This piece is the moving part of the upright axis. It joins four guide blocks to the block that holds ball nut and ram. Datum: the middle of its lower edge, on the rear face.

- Rear: size 15 blocks centred at x = ±55, z = 35 and 105 mm. Each is 34 wide and 61 long, with four M4 threads on a 26 x 26 mm pattern, 5 mm deep.
- Front: ram block, M6 threads at x = ±27, z = 12 and 38.
- Rear, middle: switch target, M4 threads at z = 72.5 and 87.5.
- Rubber buffers, 15 mm across, strike the top and bottom edges at x = 0, 8 mm in front of the rear face.

It carries 14 kg, centred up to 197 mm in front of the rear face. Travel is 150 mm. The housing is dry but oily. Annual need: 60.

The guide blocks fix the area. Together they cover 144 x 131 mm, so the plate is 150 x 140 mm. The buffers fix the thickness: at 16 mm, a 15 mm buffer lands fully on the edge.

The hanging load gives 137 N × 0.197 m = 27 N m, or about 190 N at each block, which is light for 16 mm of 6061-T6. Aluminium keeps the lifted mass low. The plate is milled all round, because the blocks need a flat face and the buffers square edges.

All holes are plain and go straight through from one side. Sixteen of 4.5 mm take M4 x 20 screws, which reach 4 mm into the blocks' 5 mm threads and cannot bottom. Four of 6.6 mm serve the ram block and two of 4.5 mm the switch target.

CAD program (build123d, mm):

```python
"""Z slide."""

import itertools
from types import SimpleNamespace
from build123d import *

BACK = (0, 1, 0)
HIGH = (Align.CENTER, Align.CENTER, Align.MAX)
CLEAR = {3: 3.4, 4: 4.5, 5: 5.5, 6: 6.6, 8: 9, 10: 11, 12: 13.5, 16: 17.5}
Z_RAIL = SimpleNamespace(size=15, length=320, w=15, h=15, waist=11, pitch=60, count=6, m=4, hole=4.5, head=7.5, sink=5.3, top=28, gap=4.3,
                         block_w=34, block_l=61, steel_l=39, holes=26, deep=5, apart=110, blocks_apart=70)
Z_SLIDE = (150, 16, 140)
RAM_BLOCK_SCREWS = (27, (12, 38))
DOG = (24, 16, 30)
DOG_Z = 80


def both(value):
    return (-value, value)


def row(pitch, count, middle=0):
    return [middle + pitch * (k - (count - 1) / 2) for k in range(count)]


def grid(xs, ys, zs):
    """Points at every combination; a single number stands for itself."""
    return list(itertools.product(*[v if isinstance(v, (list, tuple)) else [v] for v in (xs, ys, zs)]))


def facing(way, points):
    """Places at the points whose z axis looks that way: holes go in against it, screw heads lie along it."""
    return [Plane(origin=p, z_dir=way).location for p in points]


def block(xs, ys, zs, mode=Mode.ADD):
    with Locations((min(xs), min(ys), min(zs))):
        Box(abs(xs[1] - xs[0]), abs(ys[1] - ys[0]), abs(zs[1] - zs[0]), align=Align.MIN, mode=mode)


def drill(places, d, depth):
    with Locations(*places):
        Cylinder(d / 2, depth, align=HIGH, mode=Mode.SUBTRACT)


def block_holes(rail):
    """Along and across, for the four blocks of one slide."""
    along = [a + b for a in both(rail.blocks_apart / 2) for b in both(rail.holes / 2)]
    return along, [a + b for a in both(rail.apart / 2) for b in both(rail.holes / 2)]


width, t, height = Z_SLIDE
along, across = block_holes(Z_RAIL)
with BuildPart() as slide:
    block(both(width / 2), (-t, 0), (0, height))
    drill(facing(BACK, grid(across, 0, [height / 2 + z for z in along])), CLEAR[Z_RAIL.m], t)
    drill(facing(BACK, grid(both(RAM_BLOCK_SCREWS[0]), 0, RAM_BLOCK_SCREWS[1])), CLEAR[6], t)
    drill(facing(BACK, grid(0, 0, row(DOG[2] / 2, 2, DOG_Z))), CLEAR[4], t)

result = slide.part
```
